Behind the 2.5 mm front sill of a transformer cabinet, a captive bolt drives a staple that locks the hood. This part supports both from behind. Datum: the bolt's axis and the sill's outer face, seen from the front. A cup round the bolt reaches 23 mm back. Behind it a nut 12 mm thick travels 24 mm; it spans 14 mm left to 28.5 mm right, and 14 mm above to 26 mm below the axis. The bolt's 10 mm tail and the staple's 5 x 14 mm tail, centred 31 mm right and 6 mm down, must pass through. Two M8 carriage bolts with 8 mm square necks, 5 mm long, come through the sill 48 mm left and 96 mm right. Forced at its release stop with 37.5 N m, the bolt clamps the part between the travelling nut and a 20 mm tail washer. Damp; 1,200 a year.

The back of the part is the nut's rear stop, so its inner face lies 23 + 24 + 12 = 59 mm behind the sill's face. A hat bent from 3 mm strip puts it there, with two feet flat on the sill. The strip is 40 mm high, as high as the nut, and 97 mm clear between its legs.

An 11 mm hole carries the bolt's tail and a 6 x 15 mm slot guides the staple's, each with 0.5 mm of play a side. The feet have 12 mm holes, because the square necks measure 11.3 mm across corners and stand out behind the sill.

At the release stop the thrust is about 37.5 / (0.2 x 0.0127) = 15 kN. It squeezes the sheet between nut and washer and doesn't bend the hat: 15,000 / 219 = 68 MPa. Stainless 304 needs no paint on these sliding edges.

CAD program (FreeCAD, mm):

```python
"""Lock keep. A hat behind the sill: it bears the tails of the bolt and the staple, and stops the nut.

The origin lies on the sill's outer face, 24 mm right of the bolt's axis and 6 mm below it, seen from the front; x points right, y up and z to the front.
"""

import FreeCAD as App
import Part
from FreeCAD import Vector

SKIN_T = 2.5
TAB_X = -36
TAB_EYE_X = -60
LOCK_Z = 80
STAPLE_X, TAB_SLOT_Z = -29, 74
STAPLE_T = 5
STAPLE_W = 40
STAPLE_PLAY = 0.5
STAPLE_THROW = 24
LOCK_CUP_L = 23
LOCK_JOURNAL_D = 10
LOCK_FLOAT = 0.5
LOCK_NUT_T = 12
STAPLE_TAIL_W = 14
KEEP_T, KEEP_H, KEEP_SPAN, KEEP_L, KEEP_BOLT_X, KEEP_HOLE = 3, STAPLE_W, 100, 176, 72, 12  # the hole clears a square neck
KEEP_D = LOCK_CUP_L + STAPLE_THROW + LOCK_NUT_T  # from the sill's face to the inside of the keep's back

SIDES = (-1, 1)

foot, back = -SKIN_T - KEEP_T / 2, -KEEP_D - KEEP_T / 2

# The section of bent sheet: each face of the right half, from the foot's end to the back
t = KEEP_T / 2
upper = [(KEEP_L / 2, foot + t), (KEEP_SPAN / 2 - t, foot + t), (KEEP_SPAN / 2 - t, back + t)]
lower = [(KEEP_L / 2, foot - t), (KEEP_SPAN / 2 + t, foot - t), (KEEP_SPAN / 2 + t, back - t)]
section = upper + [(-x, z) for x, z in upper[::-1]] + [(-x, z) for x, z in lower] + lower[::-1]
points = [Vector(x, -KEEP_H / 2, z) for x, z in section]
keep = Part.Face(Part.makePolygon(points + points[:1])).extrude(Vector(0, KEEP_H, 0))

# The bends: the inner radius is the sheet's thickness
for levels, radius in (((foot + t, back - t), 2 * KEEP_T), ((foot - t, back + t), KEEP_T)):
    bends = [
        e for e in keep.Edges
        if e.BoundBox.YLength > KEEP_H - 0.01
        and e.BoundBox.XLength < 0.01
        and e.BoundBox.ZLength < 0.01
        and abs(e.CenterOfMass.x) < KEEP_SPAN / 2 + KEEP_T
        and any(abs(e.CenterOfMass.z - z) < 0.01 for z in levels)
    ]
    keep = keep.makeFillet(radius, bends)

holes = [(side * KEEP_BOLT_X, KEEP_HOLE / 2) for side in SIDES]
holes.append((TAB_EYE_X - TAB_X, LOCK_JOURNAL_D / 2 + LOCK_FLOAT))
for x, radius in holes:
    keep = keep.cut(Part.makeCylinder(radius, KEEP_D + 2 * KEEP_T, Vector(x, LOCK_Z - TAB_SLOT_Z, back - KEEP_T)))

slot_l, slot_w = STAPLE_T + 2 * STAPLE_PLAY, STAPLE_TAIL_W + 2 * STAPLE_PLAY
keep = keep.cut(Part.makeBox(slot_l, slot_w, 2 * KEEP_T, Vector(STAPLE_X - TAB_X - slot_l / 2, -slot_w / 2, back - KEEP_T)))

result = keep
Part.show(result)
```
